The front part of a cylinder's piston holds a magnet ring for outside switches, and a rubber stop. Measure from the front face of the piston body behind it.

- Piston body: 24.5 mm across, with an O-ring recess 9.4 mm wide in its front face that this part must close.
- Rod: 6.96 mm seat through the part; its 9.93 mm shoulder bears 8.5 mm in front of the datum. A nut behind the piston clamps the stack.
- Magnet ring 24 x 14 x 3 mm, brittle; it must not carry the clamping.
- Rubber stop: flat back 6 mm in front of the datum, 22.5 mm across, with a web 1.5 thick round a 9.6 mm hole and a 15 mm bore in front of that. It must stay on by itself.
- Barrel bore 25 mm.
- Knocks of 2.8 kN in both directions.
- Yearly need: 1,200.

Because the magnet is brittle, metal has to pass the load by. A 13.8 mm hub, 3.2 mm long, runs through the 3 mm ring and meets the piston, so the ring keeps 0.2 mm of play. The hub's end also closes the O-ring recess.

In front of the hub, a disc 24.5 mm across and 2.8 mm thick backs the whole rubber stop. A 10 mm neck holds the stop's hole slightly stretched. The stop snaps over a 12 mm lip, which leaves 1.5 mm all round to its 15 mm bore.

The part is turned from 6061, which does not divert the magnet's field as steel would. It is also strong enough: the rod's shoulder bears on about 32 mm², so the knock gives 87 MPa.

Hub and bore are cut in one chucking, neck and lip in a second.

The model, in CadQuery:

```python
"""Magnet carrier. Its axis is x, which runs toward the piston; x = 0 is the disc's front face, and the piston body's front face, the brief's datum, is at x = 6."""

import cadquery as cq

EDGE = 0.3  # broken edges and the mouths of holes
LEAD_IN = 0.5
ROD_D = 10
SEAT_D = 7
PISTON_D = 24.5
CARRIER_L = 6
CARRIER_LIP_D, CARRIER_LIP_T = 12, 1  # the front bumper snaps in behind it
BUMPER_WEB = 1.5
MAGNET_BORE = 14
MAGNET_T = 3
MAGNET_PLAY = 0.2
CARRIER_HUB_D, CARRIER_HUB_L = MAGNET_BORE - MAGNET_PLAY, MAGNET_T + MAGNET_PLAY  # the hub, not the magnet, takes the nut's pull
CARRIER_NECK_L = BUMPER_WEB + CARRIER_LIP_T

r, hub, bore, step = PISTON_D / 2, CARRIER_HUB_D / 2, SEAT_D / 2, CARRIER_L - CARRIER_HUB_L
tip, lip, neck = -CARRIER_NECK_L, CARRIER_LIP_D / 2, ROD_D / 2
section = [(tip + EDGE, bore), (tip, bore + EDGE), (tip, lip - LEAD_IN), (tip + LEAD_IN, lip), (-BUMPER_WEB, lip), (-BUMPER_WEB, neck), (0, neck),
           (0, r - EDGE), (EDGE, r), (step - EDGE, r), (step, r - EDGE), (step, hub), (CARRIER_L - EDGE, hub), (CARRIER_L, hub - EDGE), (CARRIER_L, bore)]
carrier = cq.Workplane("XY").polyline(section).close().revolve(360, (0, 0, 0), (1, 0, 0))

result = carrier
```
